A caster's stem passes up through a tower into a mower's sealed body. Water that creeps up the stem must stay out of the body, and a sensor above must feel the magnet in the stem's end. Design the closure.

Heights in mm from the tops of two screw posts (0), on the stem's axis:
- Posts at 17 to each side, 6.5 across, for 2.9 mm screws.
- Tower: a 17.1 spigot up to −15, with a shoulder 18.8 across at −20.75. An O-ring, 17 bore and 1.5 cord, lies on the shoulder. Ribs begin at −27.
- Stem: its end is at −2 and drops to −10 when the mower is lifted. It carries a clip 16 across.
- The sensor board, 42 × 14 and 1.6 thick with holes 34 apart, lies on top of this part under the same screws. It should be near the magnet.

The closure is a small cup turned upside down with a plate on top. Nothing loads it but two screws, and it lies inside the body, so moulded ABS is enough.

The sleeve reaches down to −23, over the O-ring and just past its shoulder. Its bore is about 19.4 mm at the ring. The gap to the spigot is then 1.16 mm, and the 1.5 mm cord is squeezed by 23%. The bore opens slightly toward its mouth, which gives draft but is too little to lead the ring in: with draft alone the mouth is 19.5 mm across and the fitted ring 20.1 mm, so a sharp edge there catches the ring by 0.3 mm all round and can cut it. The last 1.4 mm of the bore therefore widens at 20° a side to 20.5 mm; this lead-in ends 0.8 mm below the ring and leaves 1.25 mm of wall. The clip has room inside.

The plate is 2 mm thick and matches the board's 42 × 14 mm outline, with a round middle over the sleeve. It rests on the posts, so the screws clamp board, plate and post in one stack. The board's upper face is then 5.6 mm from the magnet, with no hole between the wet and dry sides.

CAD program (FreeCAD, mm):

```python
"""Tower cap, about the stem's axis; the tops of the screw posts lie at z = 145."""

import math
import FreeCAD as App
import Part
from FreeCAD import Vector

FINE_DRAFT = 0.6  # ribs, bosses and bores
FINE_CORNER_R = 1
SIDES = (1, -1)
BOARD_SCREW = (2.9, 9.5, 2.3, 6.5, 3.4)
HALL = (42, 14)
HALL_PITCH = 34
TOWER_CAP_Z, TOWER_RING = 145, (17, 1.5, 125)  # O-ring: bore, cord, z


def lean(height, angle):
    return abs(height) * math.tan(math.radians(angle))


def peg(at, root, tip, d, angle=FINE_DRAFT):
    """A round boss or core pin: d across at its tip, wider at its root."""
    return Part.makeCone(d / 2 + lean(tip - root, angle), d / 2, abs(tip - root),
                         Vector(at[0], at[1], root), Vector(0, 0, math.copysign(1, tip - root)))


bore = TOWER_RING[0] + 1.6 * TOWER_RING[1]

plate = Part.makeBox(HALL[0], HALL[1], 2, Vector(-HALL[0] / 2, -HALL[1] / 2, TOWER_CAP_Z))
corners = [e for e in plate.Edges if abs(e.CenterOfMass.z - TOWER_CAP_Z - 1) < 1e-4]
plate = plate.makeFillet(4, corners)
disc = Part.makeCylinder(bore / 2 + 3.4, 2, Vector(0, 0, TOWER_CAP_Z))
cap = plate.fuse(disc).removeSplitter()

cap = cap.fuse(peg((0, 0), TOWER_CAP_Z + 1, TOWER_RING[2] - 3, bore + 3.6)).removeSplitter()
cap = cap.cut(peg((0, 0), TOWER_RING[2] - 3, TOWER_CAP_Z, bore - 0.4))

# the full circles at the plate's underside, outside and inside the boss
rims = [e for e in cap.Edges if len(e.Vertexes) == 1 and abs(e.CenterOfMass.z - TOWER_CAP_Z) < 1e-4]
cap = cap.makeFillet(FINE_CORNER_R, rims)

cap = cap.cut(peg((0, 0), TOWER_RING[2] - 3, TOWER_RING[2] - 1.5, bore, 20))  # leads the O-ring in
for side in SIDES:
    cap = cap.cut(Part.makeCylinder(BOARD_SCREW[4] / 2, 2, Vector(side * HALL_PITCH / 2, 0, TOWER_CAP_Z)))

result = cap
Part.show(result)
```
